The wrist of a small robot arm swings on a pitch axis and carries the servo that rolls the claw.
- Pitch joint: on one side a disc with M3 threads on a 14 mm circle and a centre screw. On the other side an M3 stud with a bearing, 8 mm outside with a 9.5 mm flange; a spacer on the stud can be any length up to 5 mm. The cradle between them is 50.4 mm from the disc's face to the stud's foot. It reaches 19 mm forward of the axis, and its corner sweeps a radius of 24.2 mm as the wrist swings.
- Roll servo: its shaft points forward, and its disc's face is 73.9 mm from the pitch axis and 18.9 mm ahead of the ears' undersides. Case 40.3 x 20 mm, and 26.6 mm deep behind the ears' undersides; ears 53.6 long, 4.3 mm holes on 48 x 10. A lead grommet 4.6 mm wide stands 3 mm out of the end towards the pitch joint's disc.
- Pan heads are 5.6 mm across.
- Stall load 1.08 N m on either axis.
- The brake folds a U no deeper than 1.2 times its width.
- 2,000 a year.

To keep the wrist short, the servo's case goes through the web of a folded fork and its ears rest on the outside. That puts the web's outer face 73.9 - 18.9 = 55 mm from the pitch axis. The case ends 55 - 26.6 = 28.4 mm from the axis, 4.2 mm clear of the cradle's corner. The piece is 2 mm 5052-H32, laser-cut and folded twice.

The ear screws set the width. They stand 23.5 mm from the middle, and their heads reach 26.3. In a fork 56 mm wide they would hit the leg, whose inner face is at 26. At 60 mm they lie practically flat. Depth is then 67.5 mm, a ratio of 1.13.

The window is 40.8 x 20.6 mm, about 0.3 clear all round. It leaves strips only 2.2 mm wide, and the screwed-in servo bridges them. A 5 mm notch runs from the window through one bend, to let the grommet in. The ear holes end 0.9 mm from the bends and would be pulled out of shape in folding, so they are drilled afterwards. The bearing's seat is reamed to 8.01 mm.

The part in build123d (millimetres):

```python
"""Wrist U. The origin is on the pitch axis, midway between the legs; x points forward, and the disc's leg is at +y."""

from build123d import *

SHEET = 2
BEND_R = 2  # one thickness
STRAP = 25  # width of the folded strip
CENTRE_HOLE = 8
BEARING_SEAT = 8.01  # the pivot holes of both legs, reamed: the bearing goes in by hand, and the nut on its stud keeps it there
BOLT_R = 7
M3_CLEAR = 3.2
EAR_Y = 5
LEAD_IN = 0.3
WRIST_U_W, WRIST_U_L = 60, 55
WINDOW_L, WINDOW_W, WINDOW_R = 40.8, 20.6, 1
WRIST_BOLT_Y = 23.5
NOTCH_W, NOTCH_L = 5, SHEET + BEND_R + 1  # runs from the window right through the bend, and lets the servo in with its grommet and lead


def ring(x=0, y=0):
    """The four screw places of a pattern."""
    return [(x + BOLT_R, y), (x, y + BOLT_R), (x - BOLT_R, y), (x, y - BOLT_R)]


def pattern(x=0, y=0, centre=CENTRE_HOLE):
    """A pattern's holes as (x, y, diameter)."""
    return [(x, y, centre), *[(u, v, M3_CLEAR) for u, v in ring(x, y)]]


PIVOT_HOLES = pattern(centre=BEARING_SEAT)
WRIST_WEB_HOLES = [(s * WRIST_BOLT_Y, t * EAR_Y, M3_CLEAR) for s in (1, -1) for t in (1, -1)]


def circles(holes):
    with BuildSketch() as sketch:
        for x, y, d in holes:
            with Locations((x, y)):
                Circle(d / 2)
    return sketch.sketch


def bent_strip(*corners):
    """The section of bent sheet whose middle line runs through the corners."""
    with BuildSketch() as sketch:
        with BuildLine():
            FilletPolyline(*corners, radius=BEND_R + SHEET / 2)
        trace(line_width=SHEET)
    return sketch.sketch


def strap(length, turn=0):
    """A bracket leg, round about the origin."""
    with BuildSketch() as sketch:
        Circle(STRAP / 2)
        Rectangle(length, STRAP, rotation=turn, align=(Align.MIN, Align.CENTER))
    return sketch.sketch


def u_section(width, length):
    y, x = (width - SHEET) / 2, length - SHEET / 2
    return bent_strip((-STRAP / 2, y), (x, y), (x, -y), (-STRAP / 2, -y))


def idler_mouth(bracket):
    """The edge at which the bearing enters a U."""
    return [e for e in bracket.edges().filter_by(GeomType.CIRCLE).group_by(Axis.Y)[0] if abs(2 * e.radius - BEARING_SEAT) < 0.001]


web = Plane.YZ.offset(WRIST_U_L)
with BuildPart() as bracket:
    extrude(u_section(WRIST_U_W, WRIST_U_L), STRAP / 2, both=True)
    extrude(Plane.XZ * strap(WRIST_U_L), WRIST_U_W, both=True, mode=Mode.INTERSECT)
    extrude(Plane.XZ * circles(PIVOT_HOLES), WRIST_U_W, both=True, mode=Mode.SUBTRACT)
    chamfer(idler_mouth(bracket.part), LEAD_IN)
    with BuildSketch(web):
        RectangleRounded(WINDOW_L, WINDOW_W, WINDOW_R)
    extrude(amount=-SHEET, mode=Mode.SUBTRACT)
    with BuildSketch(Plane.XZ):
        with Locations((WRIST_U_L, 0)):
            RectangleRounded(2 * NOTCH_L, NOTCH_W, WINDOW_R)
    extrude(amount=-WRIST_U_W / 2, mode=Mode.SUBTRACT)
    extrude(web * circles(WRIST_WEB_HOLES), -SHEET, mode=Mode.SUBTRACT)

result = bracket.part
```
